**Rotating disc of a spring-applied holding brake**

When power fails, six springs clamp the disc between two flat steel plates and stop a motor shaft from turning.

- Clamping force 312 N.
- Holding torque at least 3 N m, even with glazed faces.
- Driven by a splined hub: module 1, 22 teeth, 20° pressure angle, 24 mm over the tips, 19.5 mm at the roots, teeth thinned by 0.12 mm. The disc must slide freely along it.
- With the brake released the plates stand 3.62 mm apart, and the disc needs 0.12 mm of play in all.
- Fixed posts leave a free circle of 50.4 mm.
- Up to 6,000 rpm when released, beside a hot magnet.
- 4,000 a year.

Friction, heat and a fine internal spline have to come together in one small piece. A phenolic brake lining, listed as bakelite, can be pressed and cured in a shut mould with its teeth already formed. That saves a steel carrier and a bonding step. Afterwards only the rim is faced, to 3.5 mm.

At 49 mm outside, the disc clears the posts by 0.7 mm. Only a rim from 41 to 49 mm rubs; the web lies 0.3 mm lower on each side. This puts the friction at a mean radius of 22.5 mm. With a coefficient of 0.35 it holds 2 × 0.35 × 312 × 0.0225 = 4.9 N m, and 3.5 N m when glazed to 0.25. The pressure is 312 / 565 mm² = 0.55 MPa.

The web is 2.9 mm thick at the spline. Shared evenly, 4.9 N m puts about 20 N on each tooth. The spline's roots clear the hub's tips by 0.2 mm, so the flanks carry the load.

The model, in FreeCAD:

```python
"""Friction disc."""

import FreeCAD as App
import Part
from FreeCAD import Vector
from math import acos, cos, degrees, radians, sin, tan

DISC_D = 49
DISC_T = 3.5
LINING_BORE = 41
LINING_H = 0.3
SPLINE_MODULE = 1
SPLINE_TEETH = 22
SPLINE_ANGLE = 20
SPLINE_D = SPLINE_MODULE * SPLINE_TEETH
HUB_ROOT_D = SPLINE_D - 2.5 * SPLINE_MODULE
DISC_ROOT_D, DISC_BORE = 24.4, 20.8


def polar(radius, angle):
    return Vector(radius * cos(radians(angle)), radius * sin(radians(angle)), 0)


def section(points):
    """Half of a round piece's section, from (radius, z) corners."""
    corners = [Vector(radius, 0, z) for radius, z in points]
    return Part.Face(Part.makePolygon(corners + corners[:1]))


def spline(core_d, tip_d, height, play=0.0):
    """Involute teeth round a core, each thinner by play."""
    pressure = radians(SPLINE_ANGLE)
    base = SPLINE_D / 2 * cos(pressure)

    def flank(radius, side):
        roll = acos(min(base / radius, 1))
        return polar(radius, side * (90 / SPLINE_TEETH + degrees(tan(pressure) - pressure - tan(roll) + roll - play / SPLINE_D)))

    root, tip = HUB_ROOT_D / 2 - 1, tip_d / 2
    outline = [
        Part.LineSegment(flank(root, -1), flank(base, -1)),
        Part.Arc(flank(base, -1), flank(SPLINE_D / 2, -1), flank(tip, -1)),
        Part.Arc(flank(tip, -1), Vector(tip, 0, 0), flank(tip, 1)),
        Part.Arc(flank(tip, 1), flank(SPLINE_D / 2, 1), flank(base, 1)),
        Part.LineSegment(flank(base, 1), flank(root, 1)),
        Part.LineSegment(flank(root, 1), flank(root, -1)),
    ]
    tooth = Part.Face(Part.Wire([curve.toShape() for curve in outline])).extrude(Vector(0, 0, height))

    teeth = [tooth.rotated(Vector(0, 0, 0), Vector(0, 0, 1), i * 360 / SPLINE_TEETH) for i in range(SPLINE_TEETH)]
    return Part.makeCylinder(core_d / 2, height).multiFuse(teeth).removeSplitter()


def disc_blank(stock=0.0):
    """The friction disc without its spline: a web, and a rim that alone rubs; stock lies on the rim's faces."""
    out, rim, lean = DISC_D / 2, LINING_BORE / 2, tan(radians(1))
    low, high = -stock, DISC_T + stock
    half = section([(0, LINING_H), (rim - LINING_H, LINING_H), (rim + stock, low), (out - low * lean, low), (out - high * lean, high),
                    (rim + stock, high), (rim - LINING_H, DISC_T - LINING_H), (0, DISC_T - LINING_H)])
    return half.revolve(Vector(0, 0, 0), Vector(0, 0, 1), 360)


stock = 0.0

disc = disc_blank(stock).cut(spline(DISC_BORE, DISC_ROOT_D, DISC_T)).removeSplitter()

result = disc
Part.show(result)
```
